Two of these join a robot's lifting fork to its linear guides, one on each side; 600 a year. Each bolts to two carriages on one upright rail.

Take the lower carriage's centre as zero. The upper one is 150 mm above it. Both mounting faces lie in one plane. Each carriage has a steel body 58 mm long and four M6 threads, 10 mm deep, on a 35 x 35 mm square.

On the other side, two horizontal plates of the welded fork end against the part and can be cut to suit. One is 10 mm thick and centred on zero; the other reaches from 100 to 120 mm. Neighbouring steelwork stands 32 mm outboard and 30 mm inboard of the carriages' centreline. At the top of the 150 mm lift, a fixed sheet-steel cover also reaches down to 132 mm, its inner face 27.5 mm outboard of that line.

The load pulls the upper carriage off its rail with 4.1 kN and pushes the lower one on with the same force. The carriages bind if their faces are out of line. The screws are driven from the fork's side.

What matters here is one flat face across both carriages, held after the welding heat has done its worst. I use an S235 plate, 50 wide and 210 long, which backs each carriage body with 1 mm to spare at the ends and clears the steelwork by 5 mm inboard and 7 mm outboard. With the fork fully raised, its top 48 mm run inside the cover, 2.5 mm clear.

The upper carriage pulls 40 mm above the middle of the thick cross plate: 4,100 × 40 = 164,000 N mm. On a 50 x 18 section that is 61 MPa, so 18 mm is stiff as well as strong. The blank is laser-cut 2 mm over thickness. Once it is welded into the fork, both plates are faced and drilled in one set-up, so their faces share a plane.

Eight 6.6 mm holes match the carriages' threads. M6 x 25 screws pass through 18 mm of plate and engage 7 mm of the 10 mm of thread.

The model, in CadQuery:

```python
"""Carriage plate. Its face on the carriages is x = 0; z = 0 lies 150 below the lower carriage's centre."""

import cadquery as cq

SIDES = (-1, 1)
BLOCK_Z = (150, 300)
BLOCK_HOLES = 35
CARRIAGE_T = 18
CARRIAGE_W = 50


def grid(u, v, du, dv):
    return [(u + i * du / 2, v + j * dv / 2) for i in SIDES for j in SIDES]


BLOCK_SCREWS = [p for z in BLOCK_Z for p in grid(0, z, BLOCK_HOLES, BLOCK_HOLES)]

plate = (
    cq.Workplane("YZ")
    .moveTo(0, sum(BLOCK_Z) / 2)
    .rect(CARRIAGE_W, BLOCK_Z[1] - BLOCK_Z[0] + 2 * 30)
    .extrude(-CARRIAGE_T)
    .pushPoints(BLOCK_SCREWS)
    .circle(6.6 / 2)
    .cutBlind(-CARRIAGE_T)
)

result = plate
```
